Two cranks that carry a mower's deck are linked so that they swing together. This piece joins the link's two bought rod ends and sets its length.
- Pin centres: 302.7 mm apart at the nominal setting.
- Rod ends: M8 internal threads 16 mm deep, one right-hand and one left-hand. Each has its face 36 mm from its pin.
- A 4 mm thin nut locks each end.
- Adjustment: at least 6 mm longer or shorter, with both pins in place and an ordinary spanner.
- At least 8 mm of thread stays engaged at each end.
- Load: 1,530 N of tension over bumps.
- Exposed to wet grass and dirt.
- 600 a year.

Opposite threads let one piece pull both rod ends in or push both out, so turning it changes the length with the pins left in. One turn moves the ends 2.5 mm.

I start from 12 mm hexagon bar in S235. A spanner then fits anywhere along the 206 mm middle, and no flats need milling. Both ends are turned and threaded M8 over 22 mm.

The rod ends' faces are 302.7 − 72 = 230.7 mm apart. A length of 255 mm puts 12.2 mm of thread in each. That leaves 3.8 mm before a socket bottoms and 4.2 mm before engagement falls to 8 mm, or 7.7 mm shorter and 8.3 mm longer in all. The rest of the thread takes the lock nut.

The weakest section is the 6.2 mm thread relief: 1,530 / 30.2 = 51 MPa. Zinc plating protects the threads.

The model, in CadQuery:

```python
"""Tie rod. A turnbuckle of hexagon bar: M8 right-hand at -z, left-hand at +z."""

import math
import cadquery as cq

TIE_L, TIE_FLATS, TIE_THREAD, TIE_RELIEF = 255, 12, 22, (6.2, 2.5)

end, start, (relief, width) = TIE_L / 2, TIE_L / 2 - TIE_THREAD, TIE_RELIEF

rod = (
    cq.Workplane("XY")
    .polygon(6, TIE_FLATS / math.cos(math.pi / 6))
    .extrude(start - width, both=True)
)
stud = (
    cq.Workplane("XZ")
    .polyline([
        (0, start - width),
        (relief / 2, start - width),
        (relief / 2, start),
        (4, start),
        (4, end - 0.8),
        (3.2, end),
        (0, end),
    ])
    .close()
    .revolve(360, (0, 0, 0), (0, 1, 0))
)

result = rod.union(stud).union(stud.mirror("XY"))
```
